- Upright hinge pin on which a glass lifting head swings 90 degrees to each side, pushed by hand.
- Datum: the hinge's middle height. Fork plates 15 mm thick, as rolled, lie from 45 to 60 mm above and below, with 40 mm holes.
- Between them a block turns on two bronze bushes, bore 40 mm, each 40 mm long under a flange that ends 0.2 mm short of its fork plate, with a 4 mm gap at the datum.
- The pin must turn with the fork. The upper plate has an M6 thread 35 mm from the axis.
- Load: 800 kg of glass 370 mm ahead, 3.2 kN m with the head's own weight.
- Greased from above, removable upward; rain and dust. 120 a year.

The overhung glass bends the pin between fork and bushes. Fork plates 105 mm apart at mid-thickness push with 30 kN each, about 30 mm from the bush centres: 0.93 kN m, or about 149 MPa in a 40 mm pin. I turn it from 42CrMo4, then harden and grind the shank to 39.94 mm so that grit in the bushes does not score it.

A head 5 mm thick rests on the upper plate. It is 84 mm across to take the keeper screw, 35 mm out, which makes the pin turn with the fork. The lower end has an M8 thread for a cap. As rolled, each fork plate can be 1 mm thicker than its 15 mm: a shank with 0.3 mm of play on plates of exactly 15 mm would then end 1.7 mm inside the lower plate, and the cap's screw would pull the fork tight on the bush flanges. So the shank is 122.3 mm long under the head. That leaves 0.3 mm of play on the thickest plates and 2.3 mm on plates of 15 mm, where the keeper screw still holds the head down.

Grease enters a nipple thread in the head, runs down a 9 mm bore and leaves by a 3 mm cross hole 60 mm down. That is the gap between the bushes, where the bending passes through zero.

CAD program (FreeCAD, mm):

```python
"""Swing pin. z = 0 is under its head, 60 mm above the hinge's middle height."""

import FreeCAD as App
import Part
from FreeCAD import Vector
from math import cos, radians, sin, tan

CAP_T = 5
THICK = 15
PLATE_OVER = 1  # a fork plate as rolled can be so much thicker
PLAY = 0.06  # running fits, taken off the shaft
END_PLAY = 0.3  # of a pin between its head and its cap
UNDERCUT_R, UNDERCUT_FLAT, UNDERCUT_W = 0.5, 0.8, 2.2  # at the shoulder of a hardened pin or bar
CLEAR = 6.6
NIPPLE_D, NIPPLE_DEPTH, GREASE_WAY, GREASE_HOLE = 10, 8, 9, 3  # for grease nipples DIN 71412, M10 x 1
KEEPER_D, KEEPER_AT = 6, 35  # a screw through its head, so far off its axis, keeps a greased pin from turning
PIVOT_D = 40
SWING_BLOCK = (80, 84)
FORK_Z = SWING_BLOCK[1] / 2 + 3
SWING_D = PIVOT_D

FLIP = App.Rotation(Vector(1, 0, 0), 180)


def line(*points):
    """The edges through points (r, z) of a half section."""
    return Part.makePolygon([Vector(r, 0, z) for r, z in points]).Edges


def turn(edges):
    """Revolves a half section of (r, z) about z."""
    face = Part.Face(Part.Wire(edges))
    turned = face.revolve(Vector(0, 0, 0), Vector(0, 0, 1), 360)
    return Part.makeSolid(turned.Shells[0])


def undercut(r, z, along):
    """The half section of a rounded relief, from a shoulder at z out along a shank of radius r."""
    root = r - UNDERCUT_R
    arc = Part.Arc(
        Vector(r, 0, z),
        Vector(r - UNDERCUT_R * cos(radians(45)), 0, z + along * UNDERCUT_R * (1 - sin(radians(45)))),
        Vector(root, 0, z + along * UNDERCUT_R),
    )
    relief = line((root, z + along * UNDERCUT_R), (root, z + along * UNDERCUT_FLAT), (r, z + along * UNDERCUT_W))
    return [arc.toShape()] + relief


def drilled(d, depth, place, core=None):
    """A blind hole down from its place that ends in the drill's point; a tapped one runs on at its core size."""
    r, run_on = (core or d) / 2, 4 * (d - core) if core else 0
    bottom = [(d / 2, -depth), (r, -depth), (r, -depth - run_on)] if core else [(r, -depth)]
    hole = turn(line((0, 0), (d / 2, 0), *bottom, (0, -depth - run_on - r * tan(radians(20))), (0, 0)))
    return hole.transformed(place.toMatrix())


def headed_pin(d, grip, head):
    """Its head bears at z = 0; a cap is screwed to its far end."""
    r, length = (d - PLAY) / 2, grip + END_PLAY
    pin = turn(
        line((0, CAP_T), (head / 2 - 1, CAP_T), (head / 2, CAP_T - 1), (head / 2, 0), (r, 0))
        + undercut(r, 0, -1)
        + line((r, -UNDERCUT_W), (r, 1 - length), (r - 1, -length), (0, -length), (0, CAP_T))
    )
    return pin.cut(drilled(8, 18, App.Placement(Vector(0, 0, -length), FLIP), core=6.8))


grease_depth = FORK_Z + THICK  # how far under its head a pin lets grease out: between two bushes, or into a bush's groove
d = SWING_D
grip = 2 * (FORK_Z + THICK + PLATE_OVER)  # over the thickest plates, so that the cap never clamps the fork

pin = headed_pin(d, grip, 2 * (KEEPER_AT + KEEPER_D + 1))
pin = pin.cut(Part.makeCylinder(CLEAR / 2, CAP_T, Vector(KEEPER_AT, 0, 0)))
pin = pin.cut(drilled(GREASE_WAY, CAP_T + grease_depth + 2, App.Placement(Vector(0, 0, CAP_T), App.Rotation())))
pin = pin.cut(Part.makeCylinder(NIPPLE_D / 2, NIPPLE_DEPTH, Vector(0, 0, CAP_T - NIPPLE_DEPTH)))
pin = pin.cut(Part.makeCylinder(GREASE_HOLE / 2, d / 2, Vector(0, 0, -grease_depth), Vector(1, 0, 0)))

result = pin
Part.show(result)
```
